Housing for a small worm-driven rotary stage. Datum: table axis and mounting face, Z up, motor toward -Y.

- Main bearing 40 × 65 × 10 mm, lower face at z = 6, held by a 3 mm ring with six M3 screws on a 73 mm circle. The ring must nip the bearing first.
- Worm wheel 91.2 mm across, centred at z = 25; a 100 mm table turns above z = 35.5.
- The worm's sleeve, 17 mm in diameter, lies along Y at x = 50, z = 24.7, from y = -33 to 34. It is turned to set the mesh, then locked from below.
- Coupling: 25 mm across, on the worm's line, y = -36 to -60.
- Motor bracket at y = -49: M4 at x = ±21, z = 12; dowels at x = ±13, z = 11. A 32 × 14 mm sensor board on it, centred at z = 25, must face the two magnet strips that turn with the wheel, 90 mm across at z = 28.5 to 32.5.
- Mounting plate, 96 mm square: M5 threads on an 84 mm square, dowels at y = ±42.
- Side mounting on the face y = 49: four M4 threads, at x = ±32, z = 10 and 24.5.
- Stall: 22 N m. 80 a year.

Wheel, bearing and worm must hold their places to each other, so one milled 6061 block carries all three. Cavity and bearing seat are cut in one set-up.

- The 93 mm cavity clears the wheel by 0.9 mm. The bearing seat is 9.8 mm deep, so the bearing stands 0.2 mm proud for its ring.
- The block is 35 mm high, 0.5 mm under the table. It is 98 mm square, widened to x = 60 beside the worm.
- The sleeve's bore breaks into the cavity, where worm meets wheel. It leaves only 1.5 mm of wall outside and 1.8 mm above: the price of a compact stage. An M4 screw from below locks the sleeve.
- A notch at the front corner clears the coupling's side by 1.5 mm, and its chamfered end by 1.2 mm where the notch is rounded. It removes one mounting corner, so three M5 screws hold the stage: 22 / (3 × 0.059) = 124 N each at stall if shared evenly, and about 150 N on the worst.
- A 34 × 15 mm window lets the sensor see the magnets; the bracket closes it.

The part in CadQuery (millimetres):

```python
"""Stage housing."""

import math
import cadquery as cq

EDGE = 0.8  # chamfer on outer edges
LEAD_IN = 0.5  # chamfer on seats and spigots
CORNER_R = 3.2  # inside corners, for a 6 mm cutter
NIP = 0.2  # a clamp ring meets its bearing this much before its seat; 0.04 is left with the narrowest bearing in the deepest seat
METRIC = {3: (0.5, 2.5), 4: (0.7, 3.3)}  # ISO 261: pitch and core
DOWEL_D = 4
DOWEL_HOLE = 6.2
DOWEL_SLOT = 1.5
BOARD_WINDOW = (34, 15)  # in the housing's wall, shut by the motor bracket

# The 100 mm stage of pitch and roll. Z is the table's axis, from the housing's underside; the worm lies along Y, with the motor at -Y.
half, height, corner = 49, 35, 7
side, notch_x, notch_r = 60, 36, 5.5  # the worm's side, and the notch that holds the coupling
bolts, bolt_sink = 84, 25
dowels = 84
side_holes, side_holes_z = 64, (10, 24.5)
cavity_d, under_d = 93, 58
bearing, bearing_z = (40, 65, 10), 6  # crossed roller bearing RB4010
outer_pcd, outer_screw, outer_thread = 73, 3, 7
screws = 6  # in each ring
wall_cut = 7
centres, worm_z = 50, 25
mouth = -33
sleeve_d, sleeve_end, eccentric = 17, 34, 0.3
lock_y = 30
bracket_screw, bracket_screws = 4, [(-21, 12), (21, 12)]
block_x, block_z = 0, 25
bracket_dowels = [(13, 11), (-13, 11)]

floor = bearing_z + bearing[2] - NIP


def tapped(body, face, points, m, thread):
    """Blind holes are drilled three pitches deeper than their thread."""
    pitch, core = METRIC[m]
    body = body.copyWorkplane(face).pushPoints(points).hole(core, thread + 3 * pitch)
    return body.copyWorkplane(face).pushPoints(points).hole(m, thread)


def dowelled(body, face, point):
    """A reamed hole, drilled 1 mm deeper."""
    body = body.copyWorkplane(face).pushPoints([point]).hole(DOWEL_D - 0.2, DOWEL_HOLE + 1)
    return body.copyWorkplane(face).pushPoints([point]).hole(DOWEL_D, DOWEL_HOLE)


# Outer form
housing = (
    cq.Workplane("XY")
    .polyline([(-half, -half), (notch_x, -half), (notch_x, mouth), (side, mouth), (side, half), (-half, half)])
    .close()
    .extrude(height)
)
housing = housing.edges("|Z and (<X or >Y)").fillet(corner)
housing = housing.edges(cq.selectors.NearestToPointSelector((notch_x, mouth, height / 2))).fillet(notch_r)
housing = housing.faces("|Z").edges().chamfer(EDGE)

# Cavity, bearing seat and the bore under it
bores = (
    cq.Workplane("XZ")
    .polyline([
        (0, 0),
        (under_d / 2 + LEAD_IN, 0),
        (under_d / 2, LEAD_IN),
        (under_d / 2, bearing_z),
        (bearing[1] / 2, bearing_z),
        (bearing[1] / 2, floor - LEAD_IN),
        (bearing[1] / 2 + LEAD_IN, floor),
        (cavity_d / 2, floor),
        (cavity_d / 2, height),
        (0, height),
    ])
    .close()
    .revolve(360, (0, 0, 0), (0, 1, 0))
)
housing = housing.cut(bores)

# Sleeve bore, with its lead-in clear of the notch's corner
sleeve = (
    cq.Workplane("XY", origin=(centres, 0, worm_z - eccentric))
    .polyline([
        (0, -half),
        (sleeve_d / 2 + 0.3, -half),
        (sleeve_d / 2 + 0.3, mouth),
        (sleeve_d / 2, mouth + 0.3),
        (sleeve_d / 2, sleeve_end),
        (0, sleeve_end),
    ])
    .close()
    .revolve(360, (0, 0, 0), (0, 1, 0))
)
housing = housing.cut(sleeve)

# Board window
window = (
    cq.Workplane("XZ", origin=(block_x, -half, block_z))
    .rect(*BOARD_WINDOW)
    .extrude(-wall_cut)
    .edges("|Y")
    .fillet(CORNER_R)
)
housing = housing.cut(window)

# Short slots that point at the other dowel
slot_l = DOWEL_SLOT + DOWEL_D
base_slot = cq.Workplane("XY", origin=(0, -dowels / 2, 0)).slot2D(slot_l, DOWEL_D, 90).extrude(DOWEL_HOLE)
slot_x, slot_z = bracket_dowels[1]
bracket_slot = cq.Workplane("XZ", origin=(slot_x, -half, slot_z)).slot2D(slot_l, DOWEL_D).extrude(-DOWEL_HOLE)
housing = housing.cut(base_slot).cut(bracket_slot)

# Hole patterns
seat_face = cq.Workplane("XY", origin=(0, 0, floor))
top_face = cq.Workplane("XY", origin=(0, 0, height))
motor_face = cq.Workplane("XZ", origin=(0, -half, 0))
side_face = cq.Workplane("ZX", origin=(0, half, 0))  # points are (z, x)
underside = cq.Workplane("YX")  # points are (y, x)

# clamp ring
ring_points = [
    (outer_pcd / 2 * math.cos(2 * math.pi * k / screws), outer_pcd / 2 * math.sin(2 * math.pi * k / screws))
    for k in range(screws)
]
housing = tapped(housing, seat_face, ring_points, outer_screw, outer_thread)

# motor bracket and its dowel
housing = tapped(housing, motor_face, bracket_screws, bracket_screw, bracket_screw + 6)
housing = dowelled(housing, motor_face, bracket_dowels[0])

# adapter plate
b = bolts / 2
housing = housing.copyWorkplane(top_face).pushPoints([(b, b), (-b, b), (-b, -b)]).cboreHole(5.5, 10, bolt_sink)

# side mounting
side_points = [(z, i * side_holes / 2) for z in side_holes_z for i in (-1, 1)]
housing = tapped(housing, side_face, side_points, 4, 7)

# sleeve lock
housing = housing.copyWorkplane(underside).pushPoints([(lock_y, centres)]).cboreHole(4, 5, 6, worm_z - sleeve_d / 2)

# adapter dowel
housing = dowelled(housing, underside, (dowels / 2, 0))

result = housing
```
